Between a mower's motor and its plastic cutting disc sits one coupling piece, 50,000 a year, that passes 0.3 N m at peak and keeps the disc true at 2,800 rpm in damp air. Above it an 8 mm steel shaft points down, 7.96 mm across where it enters the piece, with a flat 3.47 mm from its axis whose edges are bevelled at 15° to clear 2 mm corners, an M4 thread in its end and a 2 mm lead cone, and a shaft seal lies 10 mm above the disc's upper face; below it the disc is 3 mm thick, with a 13.1 mm bore and three 4.5 mm holes on an 11 mm radius. The disc must come off from below without disturbing the shaft joint.

Running true decides the process. The pilot, the face for the disc and the centre hole are turned from 6061-T6 bar in one chucking, so they share an axis. The pilot is 13 mm across, 0.1 mm under the disc's bore. The flange is 32 mm wide and 8 mm thick, which leaves 2 mm to the seal.

A D-shaped socket, 10 mm deep, is then milled from above, true to the pilot, with 2 mm corner radii for the cutter. It is blind: an M4 screw through the 3 mm floor draws the shaft down onto it. At 0.3 N m the flat carries about 0.3 / 0.00088 = 340 N on 1.3 × 8 mm, or 33 MPa on average, far below the yield of about 270 MPa. Three tapped M4 holes take the disc's own screws, so it comes off while the hub stays on the shaft.

The part in CadQuery (millimetres):

```python
"""Disc hub. Z points up to the motor; z = 0 is the underside of the blades, 14 mm below the disc's upper face."""

import math
import cadquery as cq

WALL = 3.0  # large mouldings
BIG_SCREW = 3.9  # thread-forming screws of the housing
SMALL_SCREW = 2.9  # of boards and shield
CLEAR = {BIG_SCREW: 4.6, SMALL_SCREW: 3.5, 3: 3.4, 4: 4.5}
BLADE_MOTOR = (57, 55, 8, 38)  # diameter, length, shaft, screw circle
SHAFT_FLAT = 3.5  # from the axis
DISC_Z = (1, 11)  # underside at the rim and in the middle
DISC_SCREW_R = 11
DISC_HUB = (32, 8, 13, 5)  # diameter and thickness of flange and pilot
HUB_SOCKET = (10, 2)  # blind, with a flat; the end screw draws the shaft onto its floor: depth, corner radius

DISC_TOP = DISC_Z[1] + WALL
HUB_FOOT, HUB_TOP = DISC_TOP - DISC_HUB[3], DISC_TOP + DISC_HUB[1]

d, thick, spigot, _ = DISC_HUB
deep, corner = HUB_SOCKET
hole = CLEAR[4] / 2
shaft = BLADE_MOTOR[2] / 2
half_flat = math.sqrt(shaft**2 - SHAFT_FLAT**2)

socket = (
    cq.Workplane("XY", origin=(0, 0, HUB_TOP))
    .moveTo(SHAFT_FLAT, half_flat)
    .threePointArc((-shaft, 0), (SHAFT_FLAT, -half_flat))
    .close()
    .extrude(-deep)
    .edges("|Z")
    .fillet(corner)
)

hub = (
    cq.Workplane("XZ")
    .polyline([(hole, HUB_FOOT), (spigot / 2 - 0.5, HUB_FOOT), (spigot / 2, HUB_FOOT + 0.5), (spigot / 2, DISC_TOP), (d / 2 - 0.5, DISC_TOP), (d / 2, DISC_TOP + 0.5), (d / 2, HUB_TOP), (hole, HUB_TOP)])
    .close()
    .revolve(360, (0, 0, 0), (0, 1, 0))
    .cut(socket)
    .copyWorkplane(cq.Workplane("XY", origin=(0, 0, HUB_TOP)))
    .polarArray(DISC_SCREW_R, 60, 360, 3)
    .hole(4, thick)
)

result = hub
```
